- What it does: ties together the two rear legs of a sprung wire band, so that the band grips a glass jar's neck and cannot swivel.
- Datum: the jar's axis at the band's height, x to the rear, z up.
- The legs are 1.8 mm round wires running rearward, 27.6 mm over their outsides where the tie sits, at x 32.2 mm. They spring outward with about 50 N, and up to about 140 N when glass and wire are at their tightest.
- It goes on from behind, over leg ends that are 29 mm wide in place and can be pinched together.
- Keep clear of the jar's collar, radius 31.3 mm, and of the lid's hinge loops, which sweep a 7 mm radius about a sideways axis at x 40.8, z −0.4 mm.
- Wet use and dishwasher.
- Yearly need: 500,000, as cheap as possible.

Between the collar and the sweeping hinge loops there is room for one thin wire, so the tie is a flat oval of 1.6 mm stainless spring wire, formed from coil and tumbled.

Its inside length is 27.4 mm, slightly under the 27.6 mm over the legs, so they always press into its ends. The end turns have a 2 mm centre-line radius. That leaves 2.4 mm inside, enough for the 1.8 mm legs to slide through.

The wire's ends meet in the lower side with a 0.6 mm gap. A leg cannot slip out through that, so no weld is needed. The cut side carries no tension, and the upper side takes all of it in bending: 50 N × 2 mm / 0.40 mm³ = 250 MPa, plus 25 MPa of direct pull. At 140 N this comes to about 770 MPa, and more at the inside of the end turns. Hard-drawn spring wire takes that and soft wire would not.

The model, in FreeCAD:

```python
"""Keeper link, drawn about its own centre, which sits at x 32.2, z -0.1 mm from the jar's axis at the band's height."""

import FreeCAD as App
import Part
from FreeCAD import Vector

BAND_WIRE, WIRE = 1.8, 1.6  # the neck band, whose legs are tied; this link
BEND_R = 2.0
PLAY = 0.02  # where a loaded wire bears
WAIST_Y = 12.9  # the rear legs splay from here, so the keeper link stays by the glass
KEEPER_GRIP = 0.1
KEEPER_GAP = 0.6  # butt in the lower side
ON_BAND = (BAND_WIRE + WIRE) / 2 + PLAY


def keeper_link_path():
    """A flat oval that draws the neck band's rear legs together."""
    end_y = WAIST_Y + ON_BAND - KEEPER_GRIP - BEND_R
    start = Vector(0, KEEPER_GAP / 2, -BEND_R)
    right_low = Vector(0, end_y, -BEND_R)
    right_high = Vector(0, end_y, BEND_R)
    left_high = Vector(0, -end_y, BEND_R)
    left_low = Vector(0, -end_y, -BEND_R)
    end = Vector(0, -KEEPER_GAP / 2, -BEND_R)
    curves = [
        Part.LineSegment(start, right_low),
        Part.Arc(right_low, Vector(0, end_y + BEND_R, 0), right_high),
        Part.LineSegment(right_high, left_high),
        Part.Arc(left_high, Vector(0, -end_y - BEND_R, 0), left_low),
        Part.LineSegment(left_low, end),
    ]
    return Part.Wire([curve.toShape() for curve in curves])


path = keeper_link_path()
diameter = WIRE

profile = Part.Wire(
    [Part.makeCircle(diameter / 2, Vector(0, KEEPER_GAP / 2, -BEND_R), Vector(0, 1, 0))]
)
result = path.makePipeShell([profile], True, False)
Part.show(result)
```
